Each side brush of a small robot sweeper hangs below the body and is driven by a band above it. This piece joins the two. Datum: the floor, z up, on the brush's axis.

- Post in the body: its bore widens from 5.95 mm at z 9.3 to 6.65 at its top, z 38.5.
- Band: rubber, 1.2 mm square, at z 41, from a pulley of 4.5 mm pitch radius at 160 rpm. The brush needs 80 rpm.
- Brush hub: pushed on from below and pulled off by hand. It reaches from z 4.2 to 8.2 round the axis, with a hole 4.76 mm wide and two flats 3.35 mm apart.
- The cover's ring backs the piece at z 43.3.
- Torque 3 mN m, 5.4 when the band slips.
- Floor dust, no grease after assembly.

400,000 a year, two per robot.

Acetal slides in plastic with little grease and springs well, so pulley, spindle and snap can be one moulding. It draws along the spindle, with slides for the groove and behind the barbs.

Half speed asks for a pitch radius of 9 mm. A collar under the pulley stands on the post at z 38.5 and carries the brush. The spindle tapers from 6.4 to 5.7 mm, as the bore does, with about 0.12 mm a side all along. It is hollow down to z 15, which keeps its wall near 1.2 to 1.4 mm.

Below, two prongs with flats 3.2 mm apart turn the hub, and their barbs hold it at z 4.2. Going through the hole each prong bends 0.47 mm: its barb is 0.37 mm too wide at the middle, but at its corners by the flats √(2.75² - 1.6²) - √(2.38² - 1.6²) = 0.47 mm. The slit between them runs up to z 13.5, so they are 9.7 mm long: 1.5 x 1.75 x 0.47 / 9.7² = 1.3% strain at the root and, I estimate, 1.8% where they thin at z 8.2. Acetal bears that.

The part in FreeCAD (millimetres):

```python
"""Brush pulley."""

from math import radians, tan

import FreeCAD as App
import Part
from FreeCAD import Vector

WALL = 1.2
DRAFT, DEEP_DRAFT = 1.0, 0.6
BRUSH_POST_Z = 38.5
BELT_Z = 41
PULLEY_TOP = 42.7
BAND = 1.2
BRUSH_PULLEY_R = 9
HUB_Z = (2, 8.2)
SPINDLE_D, SPINDLE_HOLLOW_Z = (5.7, 6.4), 15
PRONG_D, PRONG_FLATS, PRONG_SLIT, PRONG_BARB, PRONG_Z = 4.6, 3.2, 2.2, 0.45, 4.2


def outline(points):
    """A polygon."""
    return Part.Face(Part.makePolygon(points + points[:1]))


def turned(points):
    """A section in radius and z, revolved about z."""
    # The section starts at +y, so that the slit takes the seam out of the prongs
    face = outline([Vector(0, r, z) for r, z in points])
    return face.revolve(Vector(0, 0, 0), Vector(0, 0, 1), 360)


def groove(radius, z):
    """A pulley's groove for the band, as points of its section from below."""
    root, flange = radius - BAND / 2, radius + 1
    return [(flange, z - BAND / 2 - 0.25), (root, z - BAND / 2 - 0.05), (root, z + BAND / 2 + 0.05), (flange, z + BAND / 2 + 0.25)]


def make_brush_pulley():
    """Pulley and spindle in one, ending in two barbed prongs.."""
    low, high = (d / 2 for d in SPINDLE_D)
    prong, under, rim = PRONG_D / 2, 2 * BELT_Z - PULLEY_TOP, BRUSH_PULLEY_R + 1
    section = [(0, PRONG_Z - 1.8), (prong - 0.3, PRONG_Z - 1.8), (prong + PRONG_BARB, PRONG_Z - 0.5), (prong + PRONG_BARB, PRONG_Z - 0.25), (prong, PRONG_Z), (prong, HUB_Z[1]),
               (low, HUB_Z[1]), (high, BRUSH_POST_Z), (high + 1.2, BRUSH_POST_Z), (high + 1.2, under), (rim, under),
               *groove(BRUSH_PULLEY_R, BELT_Z), (rim, PULLEY_TOP), (0, PULLEY_TOP)]
    pulley = turned(section)

    floor = under + WALL
    depth = PULLEY_TOP - floor
    windows = Part.makeCylinder(BRUSH_PULLEY_R - BAND / 2 - WALL, depth, Vector(0, 0, floor))
    windows = windows.cut(Part.makeCylinder(high + 0.2, depth, Vector(0, 0, floor)))
    windows = windows.cut(Part.makeBox(2 * rim, 0.9, depth, Vector(-rim, -0.45, floor)))
    windows = windows.cut(Part.makeBox(0.9, 2 * rim, depth, Vector(-0.45, -rim, floor)))
    pulley = pulley.cut(windows)

    length = PULLEY_TOP - SPINDLE_HOLLOW_Z
    hollow = Part.makeCone(high - WALL - length * tan(radians(DRAFT)), high - WALL, length, Vector(0, 0, SPINDLE_HOLLOW_Z))
    pulley = pulley.cut(hollow)

    width = 2 * low - PRONG_FLATS / 2
    for y in (PRONG_FLATS / 2, -2 * low):
        pulley = pulley.cut(Part.makeBox(2 * low, width, HUB_Z[1], Vector(-low, y, 0)))

    z0, z1 = PRONG_Z - 2, 13.5
    wide = PRONG_SLIT / 2
    narrow = wide - (z1 - z0) * tan(radians(DEEP_DRAFT))
    slit = outline([Vector(x, -2 * low, z) for x, z in ((-wide, z0), (wide, z0), (narrow, z1), (-narrow, z1))])
    pulley = pulley.cut(slit.extrude(Vector(0, 4 * low, 0)))
    return pulley.removeSplitter()


result = make_brush_pulley()
Part.show(result)
```
